Two AAA cells power a pipette controller, and each cell end needs a sprung contact on the circuit board. That makes four per unit and 80,000 a year.
- Board: 1.6 mm thick, with two plated holes of 2.1 mm, 2.8 mm apart, on a line square to the cell's axis. Heights are from the board's face; distances are toward the cell from the face of the contact that is turned away from it, above the holes.
- Cell: 10.3 mm diameter, axis 5.5 mm high, end face or 3.7 mm pip nominally 3.3 mm away. The cell can shift 0.35 mm endways before the housing stops it.
- The neighbouring contact is centred 10.8 mm to the side and must not be touched.
- Current: 0.3 A.
- Cells are laid in from above, between two contacts.
- It is soldered by hand, and must not corrode against the cell.

A contact that also acts as the spring saves a part, so I use phosphor bronze strip, 0.25 mm thick, nickel plated against corrosion and for soldering. At this quantity it is blanked and folded in one tool.

It stands 11 mm up from the board, then folds over by 160 degrees toward the cell and comes down as a leaf 6.3 mm long. The free tip ends 5.4 mm high, practically on the cell's axis, so it meets the small pip as well as the flat end. Free, it reaches about 4.2 mm out; the cell at 3.3 mm presses it back 0.9 mm, which leaves contact when the cell shifts 0.35 mm away. The rounded fold at the top leads the cell in from above.

The fold's inner radius is 0.8 mm, over three thicknesses, so the strip doesn't crack. At 6 mm wide it leaves 4.8 mm to its neighbour. Two pins, 2 mm wide, pass the board by 1.2 mm for soldering and keep it from turning.

The model, in CadQuery:

```python
"""Cell contact. Stands on the board at z = 0; its folded leaf is drawn free, and the cell presses it back by 0.9."""

import math

import cadquery as cq

STRIP, CONTACT_WIDE, CONTACT_HIGH, CONTACT_PIN, CONTACT_LEG, CONTACT_R, CONTACT_FOLD = 0.25, 6, 11, 2.8, 6.3, 0.8, 160
CONTACT_PINS = (-1.4, 1.4)
PIN_WIDE = 2
OUTER_R = CONTACT_R + STRIP


def fold_point(radius, turned, leg=0):
    """Point on the fold after turning by an angle, then straight on along the leg."""
    a = math.radians(180 - turned)
    return (
        OUTER_R + radius * math.cos(a) + leg * math.sin(a),
        CONTACT_HIGH + radius * math.sin(a) - leg * math.cos(a),
    )


leaf = (
    cq.Workplane("XZ")
    .moveTo(0, 0)
    .lineTo(0, CONTACT_HIGH)
    .threePointArc(fold_point(OUTER_R, CONTACT_FOLD / 2), fold_point(OUTER_R, CONTACT_FOLD))
    .lineTo(*fold_point(OUTER_R, CONTACT_FOLD, CONTACT_LEG))
    .lineTo(*fold_point(CONTACT_R, CONTACT_FOLD, CONTACT_LEG))
    .lineTo(*fold_point(CONTACT_R, CONTACT_FOLD))
    .threePointArc(fold_point(CONTACT_R, CONTACT_FOLD / 2), (STRIP, CONTACT_HIGH))
    .lineTo(STRIP, 0)
    .close()
    .extrude(CONTACT_WIDE / 2, both=True)
)

pins = (
    cq.Workplane("XY")
    .pushPoints([(STRIP / 2, y) for y in CONTACT_PINS])
    .rect(STRIP, PIN_WIDE)
    .extrude(-CONTACT_PIN)
)

result = leaf.union(pins)
```
